Design the cover that keeps grease in and dust out at the end of a slow robot pivot, and through which the bearing is greased. From the iron boss's face, an 80 mm bore holds a taper roller bearing whose outer end lies 10 deep; a shaft nut 70 across ends 1 mm proud of the face and the shaft itself 4 mm proud, and both turn against the cover. The boss is 121 mm or more across and has four M6 threads, 13 deep, on a 98 mm circle. No load reaches the cover, the nipple has an M10 × 1 thread 6 long, and 1,200 covers are needed a year.

With no load to carry, the cap needs only to locate itself and clear what turns beneath it. A spigot of 79.9 mm enters the bearing's bore by 4 mm and centres it, and stops 6 mm short of the bearing, whose play the shaft nut sets.

Inside, a 74 mm recess leaves 2 mm round the nut and 4 mm beyond the shaft's end. The roof is 8 mm thick, enough for the nipple's full thread in the middle. The flange is 116 across and 16 high, with the M6 heads sunk 7 mm.

It is round throughout, so I turn it from slices of 6061 bar, drill it and paint it outside. The spigot, the face round it and the nipple's thread are masked, since a coat of 0.05 mm would use up the spigot's 0.1 mm of play. A casting would need the same turning on the spigot and face.

The model, in build123d:

```python
"""Pivot cap."""

import math
from typing import NamedTuple
from build123d import *

LEAD = 1
POINT = 118
PITCH = {3: 0.5, 4: 0.7, 5: 0.8, 6: 1, 8: 1.25, 10: 1.5, 12: 1.75, 16: 2, 20: 2.5, 24: 3}
CLEAR = {3: 3.4, 4: 4.5, 5: 5.5, 6: 6.6, 8: 9, 10: 11, 12: 13.5, 16: 17.5, 20: 22, 24: 26}
PIVOT_BEARING = (50, 80, 20)
PIVOT_CAP_D = 116
PIVOT_CAP_H = 16
HERE = Location()


def polar(r, angle):
    return r * math.cos(math.radians(angle)), r * math.sin(math.radians(angle))


def circle_of(count, pcd, start=0):
    return [polar(pcd / 2, start + 360 * k / count) for k in range(count)]


def polygon(points):
    with BuildSketch() as sketch:
        Polygon(*points, align=None)
    return sketch.sketch


def revolved(profile):
    """Points (diameter, z) turned about the z axis."""
    with BuildPart() as body:
        revolve(Plane.XZ * polygon([(d / 2, z) for d, z in profile]), Axis.Z)
    return body.part


def spin(profile, at=HERE, mode=Mode.ADD):
    add(at * revolved(profile), mode=mode)


def stepped(z, *steps, edge=LEAD, bore=False):
    """Points (diameter, z) of a shaft or bore from z through steps (diameter, end), with its outer corners chamfered."""
    sign, points = (1 if bore else -1), []
    sizes = [sign * math.inf, *(d for d, _ in steps), sign * math.inf]
    for (d, end), before, after in zip(steps, sizes, sizes[2:]):
        first, last = (edge if sign * (other - d) > 3 * edge else 0 for other in (before, after))
        points += [(d + sign * 2 * first, z)] * bool(first) + [(d, z + first), (d, end - last)] + [(d + sign * 2 * last, end)] * bool(last)
        z = end
    return points


class Turned(NamedTuple):
    outside: list
    inside: list = []
    grooves: tuple = ()  # root diameter, from, to
    threads: tuple = ()  # diameter, pitch, from, to
    fillets: tuple = ()  # diameter, shoulder, radius
    reliefs: tuple = ()  # diameter, from, to; they run out in ramps


def relief_profile(root, z0, z1):
    return [(root + 2, z0), (root, z0 + 4), (root, z1 - 4), (root + 2, z1)]


def turn(shape):
    spin(shape.outside + (shape.inside[::-1] or [(0, shape.outside[-1][1]), (0, shape.outside[0][1])]))
    for root, z0, z1 in shape.grooves:
        spin([(root, z0), (root + 12, z0), (root + 12, z1), (root, z1)], mode=Mode.SUBTRACT)
    for root, z0, z1 in shape.reliefs:
        spin(relief_profile(root, z0, z1), mode=Mode.SUBTRACT)
    for d, z, r in shape.fillets:
        fillet([edge for edge in edges().filter_by(GeomType.CIRCLE) if math.dist((2 * edge.radius, edge.arc_center.Z), (d, z)) < 0.001], r)


class Holes(NamedTuple):
    """Like holes in one face, whose z points out of the metal. A tapped hole's depth is its thread's."""
    face: Location
    spots: list
    d: float
    depth: float
    kind: str = "drill"  # or tap, ream, hone
    through: bool = True
    sunk: tuple = ()  # counterbore: diameter, depth
    fine: float = 0

    @property
    def pitch(self):
        return self.fine or PITCH[self.d]

    @property
    def core(self):
        return {"drill": self.d, "ream": self.d - (0.2 if self.d <= 13 else 0.5), "hone": self.d - 0.5}.get(self.kind) or round(self.d - self.pitch + 0.01, 1)

    @property
    def drilled(self):
        """Depth of the drill's full diameter."""
        return self.depth + (1 if self.through else 3 * self.pitch if self.kind == "tap" else 0)

    @property
    def tip(self):
        return self.drilled + self.core / 2 / math.tan(math.radians(POINT / 2))

    @property
    def places(self):
        return [self.face * Pos(x, y, -self.sunk[1] if self.sunk else 0) for x, y in self.spots]


def drill(*patterns):
    cutters = []
    for holes in patterns:
        mouth = [(0, 6), (holes.sunk[0], 6), (holes.sunk[0], -holes.sunk[1]), (holes.d, -holes.sunk[1])] if holes.sunk else [(0, 6), (holes.d, 6)]
        if holes.kind == "hone":
            mouth = [(0, 6), (holes.d + 2 * LEAD, 6), (holes.d + 2 * LEAD, 0), (holes.d, -LEAD)]
        if holes.through:
            floor = [(holes.d, -holes.drilled), (0, -holes.drilled)]
        else:
            floor = [(holes.d, -holes.depth)] * (holes.kind != "drill") + [(holes.core, -holes.depth)] * (holes.kind == "tap") + [(holes.core, -holes.drilled), (0, -holes.tip)]
        cutter = revolved(mouth + floor)
        cutters += [holes.face * Pos(x, y) * cutter for x, y in holes.spots]
    add(cutters, mode=Mode.SUBTRACT)


def up(z):
    return Pos(0, 0, z)


def make_turned(shape, *holes):
    with BuildPart() as piece:
        turn(shape)
        if holes:
            drill(*holes)
    return piece.part


PIVOT_CAP = Turned(stepped(-4, (PIVOT_BEARING[1] - 0.1, 0), (PIVOT_CAP_D, PIVOT_CAP_H)), [(74, -4), (74, 8), (0, 8), (0, PIVOT_CAP_H)])
PIVOT_CAP_HOLES = Holes(up(PIVOT_CAP_H), circle_of(4, PIVOT_CAP_D - 18, 45), CLEAR[6], PIVOT_CAP_H, sunk=(11, 7))
PIVOT_CAP_NIPPLE = Holes(up(PIVOT_CAP_H), [(0, 0)], 10, PIVOT_CAP_H - 8, "tap", fine=1)

result = make_turned(PIVOT_CAP, PIVOT_CAP_HOLES, PIVOT_CAP_NIPPLE)
```
